The nozzle of a flying sprayer can be set to different angles. It turns on a joint at the end of the spray tube, and this is the joint's fixed half.

Datum: the centre of the cross bolt; z back along the tube, x along the bolt.
- Spray tube: stainless steel, 12 mm outside, 8 mm bore, its end at z 24. Permanent joint.
- Bolt: 10 mm shank with a waist, so liquid can flow round it. An O-ring, 10 × 1.5, seals round it near the −x side.
- The turning half lies against the face at x 7.5, sealed by an O-ring, 12 × 1.5. A washer and nut bear at x −7.5.
- A 2 mm pin, 6 mm long, stands out 1.8 mm from the x 7.5 face, at z −9.4, and limits the turning.
- 200 bar; the bolt clamps with 5 kN.
- Cleaning agents, outdoors.
- Number a year: 40.

I turn this from 316, which welds to the tube and resists the liquid, and then mill the flats and bore across. A ball on a neck suits the lathe.

The ball is 27 mm across. Cut to 15 mm between its faces, it leaves flats of 11.2 mm radius. The face seal's groove ends at 7.6 mm radius, so the stop pin at 9.4 mm just fits between groove and rim, with about 0.8 mm of metal on each side. That is what sets the ball's size.

The bolt's O-ring has its own groove in the bore, 2.5 mm in from the washer's face. A 4 mm passage brings the liquid from the tube to the bolt's waist.

The neck is 14 mm thick and tapers to the tube's 12 mm for a butt weld. A 7.8 mm spigot, 5 mm long, enters the tube, centres it and backs the weld.

The model, in build123d:

```python
"""Swivel eye."""

import math
from build123d import *

LANCE_D = 12
BALL_D, BANJO_W, NECK_D, NECK_L = 27, 15, 14, 24
PASSAGE_D = 4
EYE_TAPER, EYE_SPIGOT_D, EYE_SPIGOT_L = 5, 7.8, 5  # the spigot backs the butt weld
STOP_PIN_D = 2
STOP_PIN_HOLE = 2.03
STOP_PIN_R = 9.4
STOP_PIN_IN = 4.2
BOLT_D = 10
GLAND_D = 12.4
GLAND_H = 2
GLAND_LIP = 2.5
FACE_GLAND_D = 15.2
FACE_GLAND_H = 1.15
HIGH = (Align.CENTER, Align.CENTER, Align.MAX)
TO_X = Rot(0, 90, 0)


def tan(angle):
    return math.tan(math.radians(angle))


def turned(profile, axis=Axis.Z):
    """A solid of revolution from (radius, z) points."""
    with BuildPart() as part:
        with BuildSketch(Plane.XZ):
            Polygon(*profile, align=None)
        revolve(axis=axis)
    return part.part


def drilled(*steps, lead=0.0, point=True):
    """What a hole takes away, from z = 0 down: (diameter, depth) steps, a lead-in chamfer and the drill's point."""
    r = steps[0][0] / 2
    profile, top = [(0, 0), (r + lead, 0)], lead
    for k, (d, depth) in enumerate(steps):
        profile += [(d / 2, -top)] * bool(k or lead) + [(d / 2, -depth)]
        top = depth
    return turned([*profile, (0, -top - point * steps[-1][0] / 2 / tan(59))])


EYE_NECK = [(NECK_D / 2, NECK_L - EYE_TAPER), (LANCE_D / 2, NECK_L), (EYE_SPIGOT_D / 2, NECK_L), (EYE_SPIGOT_D / 2, NECK_L + EYE_SPIGOT_L - 0.5), (EYE_SPIGOT_D / 2 - 0.5, NECK_L + EYE_SPIGOT_L)]
STOP_PIN = Pos(BANJO_W / 2, 0, -STOP_PIN_R) * TO_X


def banjo(neck):
    """A ball with a neck along z, flatted and bored along x, with an O-ring's groove near its -x side."""
    with BuildPart() as part:
        with BuildSketch(Plane.XZ):
            Circle(BALL_D / 2)
            Polygon((0, 0), (NECK_D / 2, 0), *neck, (0, neck[-1][1]), align=None)
            Rectangle(BALL_D, 3 * NECK_L, align=(Align.MIN, Align.CENTER), mode=Mode.INTERSECT)
        revolve(axis=Axis.Z)
        Box(BANJO_W, 2 * BALL_D, 3 * NECK_L, mode=Mode.INTERSECT)
        with Locations(Pos(-BANJO_W / 2, 0, 0) * Rot(0, -90, 0)):
            add(drilled((BOLT_D, GLAND_LIP), (GLAND_D, GLAND_LIP + GLAND_H), (BOLT_D, BANJO_W), point=False), mode=Mode.SUBTRACT)
    return part.part


with BuildPart() as eye:
    add(banjo(EYE_NECK))
    with Locations((0, 0, NECK_L + EYE_SPIGOT_L)):
        add(drilled((PASSAGE_D, NECK_L + EYE_SPIGOT_L)), mode=Mode.SUBTRACT)
    with Locations(Pos(BANJO_W / 2, 0, 0) * TO_X):
        Cylinder(FACE_GLAND_D / 2, FACE_GLAND_H, align=HIGH, mode=Mode.SUBTRACT)
    with Locations(STOP_PIN):
        add(drilled((STOP_PIN_HOLE, STOP_PIN_IN), (STOP_PIN_D - 0.15, STOP_PIN_IN + 0.7)), mode=Mode.SUBTRACT)

result = eye.part
```
